Two of these, front and rear, hang a drone's seed carrier below its hub; ten are made a year. From the line of the carrier bar's bolts, which are M3 and 112 mm to each side of the middle, the hub's underside is 111 mm up. M3 screws enter the hub there, 62 mm to each side and 7.5 mm outward of the bar's inner face. On the front one, two bracing stays bolt on 48 mm to each side, 102 mm up. A lamp or a radio, 34 mm wide, needs two M3 holes 20 mm apart, centred 97 mm to the left and 70 mm up. Each hanger takes about 31 N downward at 2 g, while the stays take the push fore and aft.

All holes but the hub's lie in one upright plane, and the load is small, so a flat sheet with one bend is enough. I use 1.5 mm 5052, which bends well at a 1.5 mm inside radius. The laser cuts outline and holes without a tool.

The bend makes a flange 16 mm deep and 156 mm wide, which screws against the hub. Below it a band of the same width spreads the load. Two struts, 13 mm wide, splay from the band to the bar's bolts. Each carries about 16 N, so their width is for stiffness and not for strength.

Two windows of about 62 x 34 mm lighten the band, and a rim is left round them for the stays' bolts. An ear on the left carries the lamp or the radio, so front and rear are the same part. The edges are broken by hand on the flat blank, before it is bent and anodised.

The part in FreeCAD (millimetres):

```python
"""Hanger, laid flat: y = 0 is the line of the bar's bolts, +y is up on the drone and +z is outward.
The web lies from z = 0 to its thickness, where it meets the bar's inner face; the flange is bent toward +z."""

import math

import FreeCAD as App
import Part
from FreeCAD import Vector

LOWER_Z = 421
HANGER_T, HANGER_BEND, HANGER_FLANGE, HANGER_W, HANGER_STRUT = 1.5, 1.5, 16, 156, 13
HANGER_SCREW, HANGER_FOOT, HANGER_KNEE_Z = (62, 87), 112, 368
HANGER_EAR, EAR_CENTRE, EAR_HOLES = 36, (-97, 380), 20
BAR_H = 25
STAY_X = 48
STAY_TOP_Z = 412
HOPPER_TOP_Z = 322
HOPPER_RIM = (142, 158, 15)
HOPPER_PLAY = 0.5
LID_Z = HOPPER_TOP_Z + HOPPER_PLAY
BAR_Z = LID_Z - BAR_H / 2
BAR_Y = HOPPER_RIM[1] / 2 + HOPPER_PLAY
CLEAR = {2.5: 2.9, 3: 3.4, 4: 4.5}
HANGER_TOP = LOWER_Z - HANGER_T - HANGER_BEND - BAR_Z


def rounded_plate(x, y, width, height, radius):
    """A plate of the web's thickness, centred on x, y, with rounded corners."""
    plate = Part.makeBox(width, height, HANGER_T, Vector(x - width / 2, y - height / 2, 0))
    return plate.makeFillet(radius, [e for e in plate.Edges if e.BoundBox.ZLength > HANGER_T / 2])


def strut(start, end, width):
    """A plate of the web's thickness with round ends, centred on start and end."""
    along = (end - start).normalize() * (width / 2)
    across = Vector(-along.y, along.x, 0)
    outline = Part.Wire([
        Part.LineSegment(start - across, end - across).toShape(),
        Part.Arc(end - across, end + along, end + across).toShape(),
        Part.LineSegment(end + across, start + across).toShape(),
        Part.Arc(start + across, start - along, start - across).toShape(),
    ])
    return Part.Face(outline).extrude(Vector(0, 0, HANGER_T))


def hanger_web(top):
    """The hanger's upright face, above the line of the bar's bolts."""
    knee, side, half = HANGER_KNEE_Z - BAR_Z, HANGER_W / 2, HANGER_STRUT / 2
    ear_x, ear_y = EAR_CENTRE[0], EAR_CENTRE[1] - BAR_Z
    web = Part.makeBox(HANGER_W, top - knee + 5, HANGER_T, Vector(-side, knee - 5, 0))
    parts = [strut(Vector(s * HANGER_FOOT, 0, 0), Vector(s * (side - half), knee + 2, 0), HANGER_STRUT) for s in (-1, 1)]
    parts.append(rounded_plate(ear_x + 5, ear_y, HANGER_EAR + 10, HANGER_EAR - 6, 6))  # carries the lamp or the radio
    web = web.multiFuse(parts).removeSplitter()
    cuts = [
        rounded_plate(s * (side - half) / 2, (knee + HANGER_TOP - 8) / 2, side - 2.5 * half, HANGER_TOP - knee - 16, 6)
        for s in (-1, 1)
    ]
    for x, y in ((-HANGER_FOOT, 0), (HANGER_FOOT, 0), (-STAY_X, STAY_TOP_Z - BAR_Z), (STAY_X, STAY_TOP_Z - BAR_Z), (ear_x - EAR_HOLES / 2, ear_y), (ear_x + EAR_HOLES / 2, ear_y)):
        cuts.append(Part.makeCylinder(CLEAR[3] / 2, HANGER_T, Vector(x, y, 0)))
    return web.cut(cuts)


def flange_point(y, z):
    """A point of the flange's profile, from the centre of the bend."""
    return Vector(-HANGER_W / 2, HANGER_TOP + y, outer + z)


outer = HANGER_T + HANGER_BEND
diagonal = math.sqrt(0.5)
rise = HANGER_FLANGE - outer
profile = Part.Wire([
    Part.Arc(flange_point(0, -outer), flange_point(outer * diagonal, -outer * diagonal), flange_point(outer, 0)).toShape(),
    Part.LineSegment(flange_point(outer, 0), flange_point(outer, rise)).toShape(),
    Part.LineSegment(flange_point(outer, rise), flange_point(HANGER_BEND, rise)).toShape(),
    Part.LineSegment(flange_point(HANGER_BEND, rise), flange_point(HANGER_BEND, 0)).toShape(),
    Part.Arc(flange_point(HANGER_BEND, 0), flange_point(HANGER_BEND * diagonal, -HANGER_BEND * diagonal), flange_point(0, -HANGER_BEND)).toShape(),
    Part.LineSegment(flange_point(0, -HANGER_BEND), flange_point(0, -outer)).toShape(),
])
flange = Part.Face(profile).extrude(Vector(HANGER_W, 0, 0))
hanger = hanger_web(HANGER_TOP).fuse(flange).removeSplitter()
for s in (-1, 1):
    screw = Vector(s * HANGER_SCREW[0], HANGER_TOP, HANGER_SCREW[1] - BAR_Y + HANGER_T)
    hanger = hanger.cut(Part.makeCylinder(CLEAR[3] / 2, 2 * outer, screw, Vector(0, 1, 0)))

result = hanger
Part.show(result)
```
